- Closes the gas end of a shock absorber's oil reservoir and holds the mouth of a rubber bladder.
- Datum: the underside of the snap ring that retains the cap. Heights are positive outward.
- Reservoir bore: 40 mm, widened to 41 mm from the ring's groove outward. Its rim is at 5.25 mm.
- Snap ring: round wire of 2.5 mm, 37.5 mm inside. It must not be able to spring inward out of its groove.
- Bladder: 1.5 mm wall, with a bead 3.85 mm thick and 4.6 mm high that has to seal against the bore.
- Filling: nitrogen through a hollow needle that pierces a rubber plug, 9 mm across and 5 mm thick.
- Gas at 10 bar, 12 bar at full bump.
- Must come out for a rebuild.
- Spray and salt outside; 20,000 a year.

The gas pushes the cap against its ring with 1.2 × 1,257 mm² = 1.5 kN. A 39.9 mm flange takes that on its shoulder. Above it a 37.3 mm hoop stands inside the ring with 0.1 mm to spare all round, so the ring cannot close and leave its groove.

Below the flange a groove of 33.5 mm leaves 3.25 mm to the bore for the 3.85 mm bead, a squeeze of about 16%. The 35.5 mm lip under it leaves 2.25 mm for the bladder's 1.5 mm wall.

The rubber plug is pressed into an 8 mm seat from the gas side, so pressure holds it against the roof. Only a 2 mm hole leads to it from outside, enough for the needle. The underside is hollowed to 28 mm, which adds 4.6 cm³ of gas.

All of this is concentric, so the cap is turned from 6061-T6 and anodised.

The model, in CadQuery:

```python
"""Reservoir cap."""

import cadquery as cq

BORE = 40
WIRE_HOOP = 37.3
PLUG_FIT = BORE - 0.1
CAP_TOP, CAP_DISH_D, CAP_DISH_Z, FILL_D = 5, 31, 3.8, 2
CAP_LIP, CAP_BOTTOM, CAP_GROOVE, CAP_HOLLOW = 35.5, -11.5, (33.5, -9.5, -4.5), (28, -4)
FILL_SEAT_D = 8
FILL_PLUG_T = 5
EDGE = 0.2


def bore(d, z0, z1):
    return cq.Workplane("XY", origin=(0, 0, z0)).circle(d / 2).extrude(z1 - z0)


hollow, roof = CAP_HOLLOW
groove_d, groove_z0, groove_z1 = CAP_GROOVE

# The outline (radius, z) of the cap, with its groove and chamfered edges
outline = [
    (0, CAP_BOTTOM),
    (CAP_LIP / 2 - EDGE, CAP_BOTTOM),
    (CAP_LIP / 2, CAP_BOTTOM + EDGE),
    (CAP_LIP / 2, groove_z0),
    (groove_d / 2, groove_z0),
    (groove_d / 2, groove_z1),
    (PLUG_FIT / 2 - EDGE, groove_z1),
    (PLUG_FIT / 2, groove_z1 + EDGE),
    (PLUG_FIT / 2, -EDGE),
    (PLUG_FIT / 2 - EDGE, 0),
    (WIRE_HOOP / 2, 0),
    (WIRE_HOOP / 2, CAP_TOP - EDGE),
    (WIRE_HOOP / 2 - EDGE, CAP_TOP),
    (0, CAP_TOP),
]

result = (
    cq.Workplane("XZ")
    .polyline(outline)
    .close()
    .revolve(360, (0, 0), (0, 1))
    .cut(bore(CAP_DISH_D, CAP_DISH_Z, CAP_TOP))
    .cut(bore(hollow, CAP_BOTTOM, roof))
    .cut(bore(FILL_SEAT_D, roof, roof + FILL_PLUG_T))
    .cut(bore(FILL_D, roof, CAP_TOP))
)
```
